Inner end of a folding drone arm: it joins the arm tube to a hinge on the frame.

Datum: joint face on the arm's axis; x outward, y toward the folding side, z up.

- Fixed stub: flat face at x = 0, 55 mm across. Its slot, 20.2 mm high, is open from y = 6 outward and reaches back to x = -27.5. Beyond the pin the stub is rounded to 8.6 mm about it, and a notch takes the folded arm's collar; the notch's wall is the stop at 125°.
- Vertical 8 mm pin at (-9, 18), in a bush 10.02 mm outside and 20 mm long. The arm swings up to 125°.
- Lock nut: bore 55.1 mm up to x = 30, then a shoulder down to 45.5 mm. It pulls the arm against the stub.
- Carbon tube: 45 mm outside, 41 mm bore, from x = 30; 4 mm vertical cross hole at x = 76.
- Leads and hose pass in a rubber liner, 24.6 mm outside and 30 mm long from x = 0, centred on y = -4.
- Load: 320 N upward at x = 633.
- Wet with spray chemicals.
- 4,000 a year.

The lift gives 203 N m at the joint face, and the lock nut must carry it, not the pin. So the root has a 55 mm collar, 30 mm long, for the nut's shoulder to pull on.

Behind it a plug of 40.85 mm runs 66 mm into the tube. That leaves 0.15 mm on the diameter for adhesive, and two reamed holes take cross pins. At the plug's foot the stress is 320 × 603 / 3,480 mm³ = 55 MPa. A sharp corner there would about triple the stress to 165 MPa, or 83 MPa either side of the mean as the lift comes and goes. Bare, dry 7075-T6 endures about 135 MPa at that mean; anodising and wet spray can halve this to 68 MPa, so a sharp root might crack there in service. The corner therefore has a radius of 1.5 mm, sunk 1.5 mm into the collar's face. Its groove is 1.6 mm wide, so that the tube still seats at x = 30, on the outer 0.5 mm of its wall. The peak is then about 2.1 × 55 = 116 MPa, or 58 MPa either side of the mean, against some 71 MPa.

Most surfaces are round about one axis, so it is turned from bar. The tongue and cable way are then milled, and the part is anodised.

The tongue is 20 mm thick, for 0.2 mm of play in the slot. Its 9.98 mm hole holds the bush by a 0.04 mm press fit. The 24 mm cable way squeezes the liner and lies off centre, away from the pin.

CAD program (CadQuery, mm):

```python
"""Arm root. The moving half: bonded and pinned in the tube, with the collar that the lock nut's shoulder bears on."""

import math
import cadquery as cq

PIN_U = -9
PIN_V = 18
WAY_D = 24
LOCK_D = 58
TONGUE_R = 8.5
TONGUE_T = 20
BUSH_D = 10
FLANGE_D, FLANGE_L, PLUG_L, PLUG_BORE, ROOT_PIN_U, ROOT_PIN_D = 55, 30, 66, 34, 76, 4
ROOT_WALL = 11
ROOT_WAY_V = -4
LINER_L = 30
TUBE_BORE = 41


def tan(degrees):
    return math.tan(math.radians(degrees))


PLUG_D, ROOT_PILOT, ROOT_END = TUBE_BORE - 0.15, 25, FLANGE_L + PLUG_L
PLUG_FOOT_R, PLUG_FOOT_W = 1.5, 1.6   # the radius at the plug's foot, and its groove in the collar's face: the tube seats outside it
ROOT_FOOT = PIN_U - TONGUE_R - 1

# half section of the turned body: (place along x, radius)
turned = (
    cq.Workplane("XY")
    .moveTo(ROOT_FOOT, 0)
    .lineTo(ROOT_FOOT, FLANGE_D / 2)
    .lineTo(FLANGE_L - 0.8, FLANGE_D / 2)
    .lineTo(FLANGE_L, FLANGE_D / 2 - 0.8)
    .lineTo(FLANGE_L, PLUG_D / 2 + PLUG_FOOT_W)
    .lineTo(FLANGE_L - PLUG_FOOT_R, PLUG_D / 2 + PLUG_FOOT_W)
    .lineTo(FLANGE_L - PLUG_FOOT_R, PLUG_D / 2 + PLUG_FOOT_R)
    .threePointArc(
        (FLANGE_L - PLUG_FOOT_R * math.sqrt(0.5), PLUG_D / 2 + PLUG_FOOT_R * (1 - math.sqrt(0.5))),
        (FLANGE_L, PLUG_D / 2),
    )
    .lineTo(ROOT_END - 1, PLUG_D / 2)
    .lineTo(ROOT_END, PLUG_D / 2 - 1)
    .lineTo(ROOT_END, PLUG_BORE / 2 + 1)
    .lineTo(ROOT_END - 2, PLUG_BORE / 2)
    .lineTo(ROOT_WALL + 4.5, PLUG_BORE / 2)
    .lineTo(ROOT_WALL, ROOT_PILOT / 2)
    .lineTo(ROOT_WALL - ROOT_PILOT / 2 * tan(31), 0)
    .close()
    .revolve(360, (0, 0, 0), (1, 0, 0))
)

tongue = (
    cq.Workplane("XY")
    .moveTo(1, PIN_V - TONGUE_R)
    .lineTo(PIN_U, PIN_V - TONGUE_R)
    .threePointArc((PIN_U - TONGUE_R, PIN_V), (PIN_U, PIN_V + TONGUE_R))
    .lineTo(1, PIN_V + TONGUE_R)
    .close()
    .moveTo(PIN_U, PIN_V)
    .circle(BUSH_D / 2 - 0.01)
    .extrude(TONGUE_T / 2, both=True)
)

way = cq.Workplane("YZ").center(ROOT_WAY_V, 0).circle(WAY_D / 2).extrude(LINER_L, both=True)
root_pins = cq.Workplane("XY").center(ROOT_PIN_U, 0).circle((ROOT_PIN_D - 0.03) / 2).extrude(PLUG_D, both=True)

result = (
    tongue
    .union(cq.Workplane("XY").box(ROOT_END, LOCK_D, LOCK_D, centered=(False, True, True)))
    .intersect(turned)
    .cut(way)
    .cut(root_pins)
)
```
